- Spring latch that holds a 0.8 kg meter on a 35 mm rail and lets it go when pulled down with a screwdriver.
- Datum: rail's middle, z forward from the meter's back.
- Rail's lower lip: edge at y -17.5 to -17.3, z 3.5 to 4.5. It is pushed on from behind and must latch by itself.
- Channel in the base: 16 wide, roof at z 4.5, open at the base's lower edge, y -43.4. From y -38 to 0 it widens to 20. Four lips up to z 2.2, between y -34 and -18.2, close part of that width from behind.
- Spring: 3 mm outside, 13.5 long when fitted, pushing up from a post 2.8 wide at y -38 to -35, z 2.2 to 4.5. Force 9 N on the rail, 15 N at full pull.
- Travel 3 mm. The slider must not fall out before mounting.
- 50,000 a year.

Acetal slides on polycarbonate without grease and stands the bending of the barbs. An open-and-shut injection tool makes the shape.

The body is 15.6 mm wide and 4 mm thick. Its ramp starts at y -17.9, outside the rail's edge, so the lip always meets the slope and drives the slider down. The tip then springs in behind the lip. It frees the rail after 2 mm, within the 3 mm travel.

A shoulder stands at y -17.0. The rail holds it back slightly, so the spring's 9 N keeps pressing on the rail's edge and brakes the meter along it.

Wings run above the base's lips and stop the pull. Two barbs stand out 0.8 mm on slit legs 1.3 mm thick and catch under the base. They bend in by 0.6 mm, 8.4 mm from the root: 1.5 x 1.3 x 0.6 / 8.4² = 1.7 % strain, once.

An eye of 6.5 x 2.5 mm below the base takes the screwdriver.

The part in CadQuery (millimetres):

```python
"""Rail slider."""

from math import radians, tan
import cadquery as cq

HEIGHT = 88
THIN = 1.3
PLAY = 0.2
DRAFT = 1
SEAM = 37.4
RAIL = 35.4
RAIL_DEPTH = 4.5
RAIL_SLOT = 1.4
SLIDER_W, SLIDER_T, SLIDER_END, SLIDER_TRAVEL = 16, 4, -50, 3
RAIL_GRIP, LATCH_REACH = 0.7, 1.7  # the slider's shoulder stands into the recess and presses on the rail's edge
WING = 2
WING_STOP = -38
LIP_T = 2.2
SPRING_D = 3
SPRING_L = 13.5
SPRING_Y = -35
SPRING_Z = 2.9
SLOPE = tan(radians(DRAFT))


def strip(width, ys, start, end, xs=(0,), r=0):
    """Pads that run from one y to another."""
    pads = (
        cq.Workplane("XY", origin=(0, 0, start))
        .pushPoints([(x, sum(ys) / 2) for x in xs])
        .rect(width, abs(ys[1] - ys[0]))
        .extrude(end - start)
    )
    return pads.edges("|Z").fillet(r) if r else pads


def row(middle, count, pitch):
    return [middle + (i - (count - 1) / 2) * pitch for i in range(count)]


front = RAIL_DEPTH - PLAY
back, latch, wide = front - SLIDER_T, RAIL_DEPTH - RAIL_SLOT, SLIDER_W - 2 * PLAY
root, barb = RAIL_GRIP - RAIL / 2, (SEAM - front) * SLOPE - HEIGHT / 2
tip, foot = root + LATCH_REACH, -RAIL / 2 - PLAY

# the rail's lip runs up the ramp, whose foot lies outside the recess
slider = (
    cq.Workplane("YZ")
    .polyline([(SLIDER_END, back), (foot, back), (tip, latch - 0.5), (tip, latch), (root, latch), (root, front), (SLIDER_END, front)])
    .close()
    .extrude(wide / 2, both=True)
)
slider = slider.union(strip(wide + 2 * WING, (WING_STOP + SLIDER_TRAVEL, foot), LIP_T + PLAY, front))

# barbs catch under the base
hook = (
    cq.Workplane("XY", origin=(0, 0, back))
    .polyline([(wide / 2, barb), (wide / 2, barb - 2.5), (wide / 2 + 0.8, barb - 0.5), (wide / 2 + 0.8, barb)])
    .close()
    .extrude(SLIDER_T)
)
slider = slider.union(hook).union(hook.mirror("YZ"))

slider = (
    slider
    .cut(strip(THIN, (SLIDER_END - 1, SPRING_Y), back, front, row(0, 2, wide - 3 * THIN), r=0.5))
    .cut(strip(SPRING_D + PLAY, (SPRING_Y - 0.5, SPRING_Y + SPRING_L), SPRING_Z - SPRING_D / 2 - 0.1, front))
    .cut(strip(SPRING_D + PLAY, (SLIDER_END, SPRING_Y), 2, front))  # way for the post
    .cut(strip(3.4, (SPRING_Y + 2, root - 2), 2, front, row(0, 2, 9.6), r=0.5))
    .cut(strip(6.5, (SLIDER_END + 2.5, SLIDER_END + 5), back, front, r=0.5))  # eye for a screwdriver
)

result = slider
```
